At the undriven end of a cam housing, something must close the housing, support the cam in a floating 12 × 24 × 6 ball bearing and hold a stop buffer on an M6 stud 10 mm long. With the cam axis as datum, the housing's end face is 52 mm wide, from 28 mm in front of the axis to 24 mm behind it, and 76 mm high; its M4 threads lie 18.5 mm in front and 17 mm behind at heights of ±30 mm, and its 4 mm dowels 18.5 mm in front at ±21 mm. The bearing stands 0.5 to 6.5 mm outside that face, the buffer is 18.5 mm above the axis, on the upright line through it, and takes about 60 N, carriages 22 mm long on the front face reach 34 mm from the axis and must not run off their rails, which end 11 mm inside the housing's end face, and 20 plates a year are wanted.

Bearing seat and dowel holes decide the cam's alignment, so the plate is milled from 6061 and anodised. It is 12 mm thick, which gives the buffer's 10 mm stud a full thread.

The 24 mm seat is 7 mm deep. That leaves the 6 mm bearing 0.5 mm of room on either side, so the cam can grow towards this end without loading it. A 14 mm hole runs on through the plate behind the seat.

One dowel meets a round hole and the other a slot in line with it, so small errors in their spacing do no harm. The M4 heads are sunk, with 3.6 mm of metal under them.

The plate is 65 mm wide and reaches 12 mm past the housing's front face. There it covers the rail ends and keeps the carriages on: one that runs against the plate still has 11 of its 22 mm on the rail.

The part in FreeCAD (millimetres):

```python
"""Idle end plate. X = 0 is the housing's front face, and the cam's axis stands at X = 28, Y = 0. Z points out of the housing
and Y points down in place, so the buffer's thread, at Y = -18.5, lies above the cam."""

import FreeCAD as App
import Part
from FreeCAD import Vector

LEAD_IN = 0.5
CLEAR = {3: 3.4, 4: 4.5, 5: 5.5, 6: 6.6}
COUNTERBORE = {3: 6.2, 4: 8, 5: 10, 6: 11}
DOWEL_D = 4
DOWEL_PLAY = 0.03
DOWEL_SLOT = 2
UNIT_H = 76
CAM_Y = 28
END_SCREWS = [(y, z) for y in (9.5, 45) for z in (-30, 30)]
END_DOWELS = [(9.5, -21), (9.5, 21)]
END_SCREW_GRIP = 3.6
PLATE_INNER, PLATE_OUTER = -12, 53
END_PLATE_T = 12
IDLE_HOLE_D, IDLE_SEAT_DEPTH = 14, 7
IDLE_BEARING = (12, 24, 6)
BUFFER_THREAD = 6
BUFFER_RADIUS = 18.5

UP = Vector(0, 0, 1)
DOWN = Vector(0, 0, -1)


def drill(part, points, normal, d, depth):
    """Holes in the part being built."""
    return part.cut([Part.makeCylinder(d / 2, depth, p, -normal) for p in points])


def lead_in(part, points, normal, d):
    """Chamfers on the mouths of bores."""
    return part.cut([Part.makeCone(d / 2 + LEAD_IN, d / 2 - LEAD_IN, 2 * LEAD_IN, p, -normal) for p in points])


def dowel_slot(part, point, d, thickness):
    """A slot along Y."""
    x, y = point
    r = (d + DOWEL_PLAY) / 2
    low, high = y - DOWEL_SLOT / 2, y + DOWEL_SLOT / 2
    a, b = Vector(x + r, low, 0), Vector(x + r, high, 0)
    c, e = Vector(x - r, high, 0), Vector(x - r, low, 0)
    outline = Part.Wire([
        Part.LineSegment(a, b).toShape(),
        Part.Arc(b, Vector(x, high + r, 0), c).toShape(),
        Part.LineSegment(c, e).toShape(),
        Part.Arc(e, Vector(x, low - r, 0), a).toShape(),
    ])
    return part.cut(Part.Face(outline).extrude(Vector(0, 0, thickness)))


def dowel_seats(part, points, d, thickness):
    """A hole for the first dowel and, in the same plate, a slot in line with it for the second."""
    hole, slot = points
    part = drill(part, at_height([hole], 0), DOWN, d + DOWEL_PLAY, thickness)
    return dowel_slot(part, slot, d, thickness)


def at_height(points, z):
    return [Vector(x, y, z) for x, y in points]


def end_plate_blank(thickness, span=(PLATE_INNER, PLATE_OUTER)):
    """An end plate, with its screw and dowel holes. Z = 0 lies on the housing."""
    part = Part.makeBox(span[1] - span[0], UNIT_H, thickness, Vector(span[0], -UNIT_H / 2, 0))
    part = drill(part, at_height(END_SCREWS, thickness), UP, CLEAR[4], thickness)
    part = drill(part, at_height(END_SCREWS, thickness), UP, COUNTERBORE[4], thickness - END_SCREW_GRIP)
    return dowel_seats(part, END_DOWELS, DOWEL_D, thickness)


mouth, buffer = [Vector(CAM_Y, 0, 0)], [Vector(CAM_Y, -BUFFER_RADIUS, 0)]
plate = end_plate_blank(END_PLATE_T)
plate = drill(plate, mouth, DOWN, IDLE_HOLE_D, END_PLATE_T)
plate = drill(plate, mouth, DOWN, IDLE_BEARING[1], IDLE_SEAT_DEPTH)
plate = lead_in(plate, mouth, DOWN, IDLE_BEARING[1])
plate = drill(plate, buffer, DOWN, BUFFER_THREAD, END_PLATE_T)

result = plate
Part.show(result)
```
